- Closes a valve's switch box to IP65, guides its shaft and carries the position display. 3,000 a year.
- Datum: shaft axis at the base's seam, z up. The base's rim, 5.5 mm wide, has a round end of 45 mm radius about the axis and a square end at x -65, y ±40. The base's opening has 12.5 mm corners at the square end, so the rim is wider there. M5 threads: (37, ±36) and (-62, ±36). A 1.5 mm O-ring seals the seam.
- The shaft turns in a bush, 12 mm outside, from z 12 to 20.
- A clear dome sits at z 20, on a 1.5 mm O-ring of 58.5 mm mean diameter. Its four M5 bolts, on a 72 mm circle at 45 degrees, reach 7.5 mm down.
- Under the dome, a shroud of 23.3 to 24.8 mm radius must not turn. Its two gaps face ±x, with sides at 45 degrees through x ±5.
- Switch screws inside reach z 16, within 30 mm of the axis.
- The switches carry 220 V, so the lid must be earthed through the base.

Bosses, grooves and keys on one shell suit die casting, here in A380: at 3,000 a year most of it comes from the die, leaving the bush's bore, the dome's threads and the screw seats to machine.

- **Roof:** 3 mm thick under z 20, which leaves 1 mm above the switch screws.
- **Seals:** both grooves are 1.15 mm deep, so a 1.5 mm ring is squeezed 23 per cent. All four lid screws lie outside the seam's groove: two in ears beside the round end, two at the square end, where the groove takes a 15 mm corner to pass inside them.
- **Dome threads:** their bosses run 13 mm deep and the holes end inside them, so water cannot follow a bolt into the box.
- **Shroud:** two keys 1.5 mm high stand in its gaps with 0.2 mm a side and stop it turning.
- **Bush:** an 18 mm boss supports its full 8 mm.
- **Earth:** the lid is powder coated, but the screws' seats are spot-faced and left bare, so the screws bond it to the base.

CAD program (build123d, mm):

```python
"""Box lid. The origin is on the shaft's axis, 27 mm below the seam, z up."""

from math import radians, tan
from build123d import *

CUT, KEEP = Mode.SUBTRACT, Mode.INTERSECT
ON, UNDER = (Align.CENTER, Align.CENTER, Align.MIN), (Align.CENTER, Align.CENTER, Align.MAX)
G14, G18 = 13.16, 9.73  # pipe threads G1/4 and G1/8
PITCH = {3: 0.5, 4: 0.7, 5: 0.8, 6: 1, 8: 1.25, 12: 0.75, 20: 1.5, G14: 1.337, G18: 0.907}
CORE = {d: round((d - p) * 20) / 20 for d, p in PITCH.items()}  # tap drills
DRAFT = 1.5


def corners(x, y):
    return [(x, y), (-x, y), (-x, -y), (x, -y)]


M5_THREAD = 9.5
BOX_R, BOX_END, BOX_HALF, BOX_WALL, RIM_W, RIM_H, SEAM = 45, -65, 40, 3, 5.5, 8, 27
LID_TOP = 47
LID_R = (42, 34)
LID_BOSS = 10
BOX_SCREWS = [(-62, 36), (-62, -36), (37, 36), (37, -36)]
BOX_BOSS_D = 12
SEAL_GROOVE, DOME_GROOVE_D = (2.1, 1.15), 58.5  # width, depth
SHAFT_BUSH = 12
LID_BUSH_L = 8
SHAFT_BOSS = 18
DOME_SCREWS = corners(*polar(36, 45))
SHROUD_R = 24.8
SHELL_WALL = 1.5
CROWN = 4


def holes(plane, places, d, depth):
    with Locations(plane), Locations(*places):
        Cylinder(d / 2, depth, align=UNDER, mode=CUT)


def drill_depth(d, thread):
    return round(thread + 1.5 * PITCH[d] + 0.05, 1)


def tapped(plane, places, d, thread):
    holes(plane, places, d, thread)
    holes(plane, places, CORE[d], drill_depth(d, thread))


def bosses(places, d, root, tip, draft=DRAFT, mode=Mode.ADD):
    """Drafted round bosses along z, d across at the tip."""
    with Locations(*[Plane((x, y, root), z_dir=(0, 0, tip - root)) for x, y in places]):
        Cone(d / 2 + abs(tip - root) * tan(radians(draft)), d / 2, abs(tip - root), align=ON, mode=mode)


def revolved(points, axis=Axis.Z, mode=Mode.ADD):
    """Revolves (radius, height) points; a third number rounds that corner."""
    with BuildSketch(Plane.XZ if axis == Axis.Z else Plane.XY) as half:
        add(outline(points))
    revolve(half.sketch, axis, mode=mode)


def outline(points):
    with BuildSketch() as sketch:
        Polygon(*[p[:2] for p in points], align=None)
        for x, y, r in (p for p in points if len(p) == 3):
            fillet(sketch.vertices().sort_by_distance((x, y, 0))[0], r)
    face = sketch.face()
    return face if face.normal_at().Z > 0 else -face


def grooves(rows, outside):
    for root, start, width in rows:
        revolved([(root / 2, start), (outside, start), (outside, start + width), (root / 2, start + width)], mode=CUT)


def box_plan(inset, corner=18):
    """The round head and the square tail, so far inside the outer wall."""
    with BuildSketch() as sketch:
        with Locations((BOX_END / 2 + 10, 0)):
            RectangleRounded(20 - BOX_END - 2 * inset, 2 * (BOX_HALF - inset), corner - inset)
        Rectangle(2 * BOX_R, 2 * BOX_R, align=(Align.MIN, Align.CENTER), mode=CUT)
        Circle(BOX_R - inset)
        fillet(sketch.vertices().filter_by_position(Axis.X, -25, -10), 6 + inset)
    return sketch.face()


def on_seam(face, end, draft, mode=Mode.ADD):
    return extrude(Pos(0, 0, SEAM) * face, end - SEAM, taper=draft, mode=mode)


def corner_ears(height):
    for x, y in BOX_SCREWS[2:]:
        with BuildSketch() as ear:
            SlotCenterPoint((0.85 * x, 0.85 * y), (x, y), BOX_BOSS_D - 3)
        on_seam(ear.face(), SEAM + height, 2)


def lid_room():
    top = SEAM + RIM_H - BOX_WALL
    with BuildPart() as part:
        on_seam(box_plan(RIM_W), top, 3)
        revolved([(0, top), (LID_R[0] - BOX_WALL + 0.2, top), (LID_R[0] - BOX_WALL, top + 2.5), (LID_R[1] - 1, LID_TOP - BOX_WALL, 2), (0, LID_TOP - BOX_WALL)])
    return part.part


def lid_casting():
    top = SEAM + RIM_H
    with BuildPart() as part:
        on_seam(box_plan(0, 4), top, DRAFT)
        fillet(part.faces().sort_by(Axis.Z)[-1].edges(), 2)
        revolved([(0, top), (LID_R[0], top), (LID_R[1], LID_TOP), (0, LID_TOP)])
        corner_ears(RIM_H - 1)
        bosses(BOX_SCREWS, BOX_BOSS_D - 0.5, SEAM, SEAM + LID_BOSS)
        bosses(DOME_SCREWS, 9.5, top, LID_TOP)
        add(lid_room(), mode=CUT)
        bosses(DOME_SCREWS, 8.5, LID_TOP - BOX_WALL, top - 1, 3)
        bosses([(0, 0)], SHAFT_BOSS, LID_TOP - BOX_WALL, LID_TOP - LID_BUSH_L, 4)
        bosses(BOX_SCREWS, 5.5, SEAM, SEAM + LID_BOSS, 3, CUT)
        width, depth = SEAL_GROOVE
        with BuildSketch(Plane.XY.offset(SEAM)):
            add(box_plan((RIM_W - width) / 2))
            add(box_plan((RIM_W + width) / 2), mode=CUT)
        extrude(amount=depth, mode=CUT)
        grooves([(DOME_GROOVE_D - width, LID_TOP - depth, depth)], (DOME_GROOVE_D + width) / 2)
        with BuildSketch(Plane.XY.offset(LID_TOP)):  # two keys stand in the shroud's windows
            Circle(SHROUD_R)
            Circle(SHROUD_R - SHELL_WALL, mode=CUT)
            with PolarLocations(0, 2):
                add(outline([(CROWN + 1.3, 0), (CROWN + 41.3, -40), (CROWN + 41.3, 40)]), mode=KEEP)
        extrude(amount=1.5)
    return part.part


with BuildPart() as part:
    add(lid_casting())
    Hole(SHAFT_BUSH / 2)
    tapped(Plane.XY.offset(LID_TOP), DOME_SCREWS, 5, M5_THREAD - 0.8)

result = part.part
```
